This is the fixed column of a welding robot arm, and 400 a year are needed. Heights are from the table plate, with the origin on the column's axis. The plate has four M10 threads on a 150 mm square and two 8 mm pins at x ±45, y 85; the one at x 45 is a diamond pin. The first joint's drive is lowered in from above: its 109.9 mm flange rests at height 120, its 110 mm reducer stands on the flange from height 128 to 171, and its 88 mm motor hangs down to height 22. The flange has twelve M4 threads for the column on a 100 mm circle, the first 15 degrees from the x axis, screwed from below; the twelve between them are taken by the reducer's screws. The turning link above is 140 mm across and starts at height 148. A connector box stands behind, on a floor at height 12, with two M4 screws at x -89, y ±40; a 40 mm cable way leads into it at height 44. The arm can tilt the column with 400 N m and twist it with 217 N m.

The part is a hollow column on a flange, and its weight burdens no joint, so I cast it in iron in sand, with a core that leaves the bottom open for the M4 screws. The column tapers from 147 to 140 mm, which lets the pattern draw. Its walls are 8.5 to 9 mm. At 400 N m the plain section sees only about 3 MPa, so pouring and stiffness set the wall, and the cable hole is no worry.

The drive rests on a ledge 10 mm thick, bored 89 mm to let the motor through. Above it, a 110.04 mm bore centres the 110 mm reducer, with 0.04 mm of play, in a head with about 15 mm of wall. The underside of the ledge is machined too, so that the screw heads sit flat.

The foot is 195 mm square and 12 mm thick. Its bolts stand on spot faces cut 2 mm deep, because the cast top is rough. The pin holes are reamed to 8.02 mm.

The part in build123d (millimetres):

```python
"""Base."""

import math
from collections import namedtuple
from build123d import *

J1_SEAM = 147
LEAD_IN = 0.5
EDGE_BREAK = 0.5  # on cut edges that a hand meets
FIT = 0.04  # play of the drive's reducer, added to its bore
SLIP = 0.02  # play of reamed holes that slide on a bought pin or shaft
STOCK = 2.5  # machining allowance on castings
MARK_W, MARK_DEEP = 4, 2  # zero-mark slots across the seams
Screw = namedtuple("Screw", "pitch clear head key")
METRIC = {3: Screw(0.5, 3.4, 5.5, 2.5), 4: Screw(0.7, 4.5, 7, 3), 5: Screw(0.8, 5.5, 8.5, 4), 6: Screw(1, 6.6, 10, 5), 10: Screw(1.5, 11, 16, 8)}


def polar(r, angle):
    return r * math.cos(math.radians(angle)), r * math.sin(math.radians(angle))


def circle_of(pcd, count, start=0):
    return [polar(pcd / 2, start + 360 * k / count) for k in range(count)]


def corners(dx, dy, x=0, y=0):
    return [(x + i * dx / 2, y + j * dy / 2) for i, j in ((1, 1), (-1, 1), (-1, -1), (1, -1))]


Gear = namedtuple("Gear", "size d pcd screw flange body length out out_pcd out_screw out_count cup grams")
G25 = Gear(25, 110, 100, 4, 38, 110, 46, 85, 77, 4, 16, 62, 2100)
Motor = namedtuple("Motor", "d bore housing end watts stator_grams rotor_grams")
M76 = Motor(76, 47, 88, 54, 400, 620, 170)
MOTOR_FLANGE = 8
FOOT, FOOT_T, FOOT_R = 195, 12, 28
FOOT_BOLTS, SPOT_FACE, SPOT_DEEP = corners(150, 150), 20, 2
FOOT_DOWELS = [(-45, 85), (45, 85)]
DOWEL_D = 8
COLUMN_FOOT_D, COLUMN_D, COLUMN_WALL = 147, 140, 8
J1_FACE, BASE_LEDGE = 174, 10
J1_SEAT = J1_FACE - G25.length - MOTOR_FLANGE
J1_HOLES = circle_of(G25.pcd, 12, 15)
WINDOW_D, WINDOW_AT = 40, 44  # cable way into the connector box
TRAY_SCREWS = [(-89, -40), (-89, 40)]
OUT_AHEAD = Rot(0, 90, 0)
UP = (Align.CENTER, Align.CENTER, Align.MIN)
CUT = Mode.SUBTRACT
ORIGIN = [(0, 0)]


def disc(d, z0, z1, at=ORIGIN, on=Pos(), mode=Mode.ADD):
    """Round bosses or holes from z0 to z1, at points of a face."""
    with Locations([on * Pos(*p, min(z0, z1)) for p in at]):
        Cylinder(d / 2, abs(z1 - z0), align=UP, mode=mode)


def hole(d, z0, z1, at=ORIGIN, on=Pos()):
    disc(d, z0, z1, at, on, CUT)


def slab(w, h, z0, z1, at=ORIGIN, on=Pos(), mode=Mode.ADD):
    with Locations([on * Pos(*p, min(z0, z1)) for p in at]):
        Box(w, h, abs(z1 - z0), align=UP, mode=mode)


def seat(d, deep, on=Pos()):
    """A bored seat down from a face, with its lead-in."""
    outline = [(d, -deep), (d, -LEAD_IN), (d + 4 * LEAD_IN, LEAD_IN)]
    revolve(on * profile(outline, edge=0), Axis.Z.located(on), mode=CUT)


def zero_mark(r, angle, on):
    slab(10, MARK_W, -MARK_DEEP, 1, [(r + 4, 0)], on * Rot(0, 0, angle), CUT)
    hole(MARK_W, -MARK_DEEP, 1, [(r - 1, 0)], on * Rot(0, 0, angle))


def steps(z, *lands):
    """Corners (diameter, z) of a stepped outline that starts at z; each land is (diameter, z of its end)."""
    starts = [z, *(end for _, end in lands)]
    return [p for start, (d, end) in zip(starts, lands) for p in ((d, start), (d, end))]


def profile(outside, inside=None, edge=0.4):
    """Half section of a round piece in the XZ plane, from corners (diameter, z); square outer corners are chamfered."""
    inside = inside or [(0, outside[0][1]), (0, outside[-1][1])]
    ring = [Vector(d / 2, 0, z) for d, z in [*outside, *inside[::-1]]]
    points = []
    for before, p, after in zip(ring[-1:] + ring, ring, ring[1:] + ring[:1]):
        a, b = p - before, after - p
        c = min(edge, 0.4 * a.length, 0.4 * b.length)
        square = a.normalized().cross(b.normalized()).Y < -0.99
        points += [p - a.normalized() * c, p + b.normalized() * c] if square and c > 0.1 and p.X > 0 else [p]
    return Face(Wire.make_polygon(points))


def base_skin(stock=0):
    with BuildPart() as skin:
        with BuildSketch(Plane.XY.offset(-stock)):
            RectangleRounded(FOOT, FOOT, FOOT_R)
        extrude(amount=FOOT_T + stock, taper=2)
        chamfer(skin.edges().group_by(Axis.Z)[-1], EDGE_BREAK)
        revolve(profile([(COLUMN_FOOT_D, FOOT_T), (COLUMN_D, J1_SEAM + stock)], edge=0))
        fillet([e for e in skin.edges().filter_by(GeomType.CIRCLE) if abs(2 * e.radius - COLUMN_FOOT_D) < 0.01], 4)
    return skin.part


def base_core():
    with BuildPart() as core:
        under = J1_SEAT - BASE_LEDGE - STOCK
        throat = steps(under, (M76.housing + 1 - 2 * STOCK, J1_SEAT + STOCK), (G25.d - 2 * STOCK, J1_SEAM + STOCK))
        revolve(profile([(COLUMN_FOOT_D - 2 * COLUMN_WALL, -STOCK), (COLUMN_D - 2 * COLUMN_WALL, under), *throat], edge=0))
        fillet(core.edges().filter_by(GeomType.CIRCLE).group_by(Axis.Z)[1].sort_by(SortBy.RADIUS)[-1], 4)
    return core.part


with BuildPart() as base:
    add(base_skin())
    rims = base.edges().group_by(Axis.Z)
    chamfer(rims[0] + rims[-1], EDGE_BREAK)
    add(base_core(), mode=CUT)
    top = Pos(0, 0, J1_SEAM)
    seat(G25.d + FIT, J1_SEAM - J1_SEAT, top)
    hole(M76.housing + 1, 0, J1_SEAT)
    hole(G25.d, 0, J1_SEAT - BASE_LEDGE)
    hole(METRIC[G25.screw].clear, J1_SEAT - BASE_LEDGE, J1_SEAT, J1_HOLES)
    hole(METRIC[10].clear, 0, FOOT_T, FOOT_BOLTS)
    hole(SPOT_FACE, FOOT_T - SPOT_DEEP, FOOT_T, FOOT_BOLTS)
    hole(DOWEL_D + SLIP, 0, FOOT_T, FOOT_DOWELS)
    hole(4, 0, FOOT_T, TRAY_SCREWS)
    hole(WINDOW_D, -FOOT / 2, 0, on=Pos(0, 0, WINDOW_AT) * OUT_AHEAD)
    zero_mark(COLUMN_D / 2, 180, top)

result = base.part
```
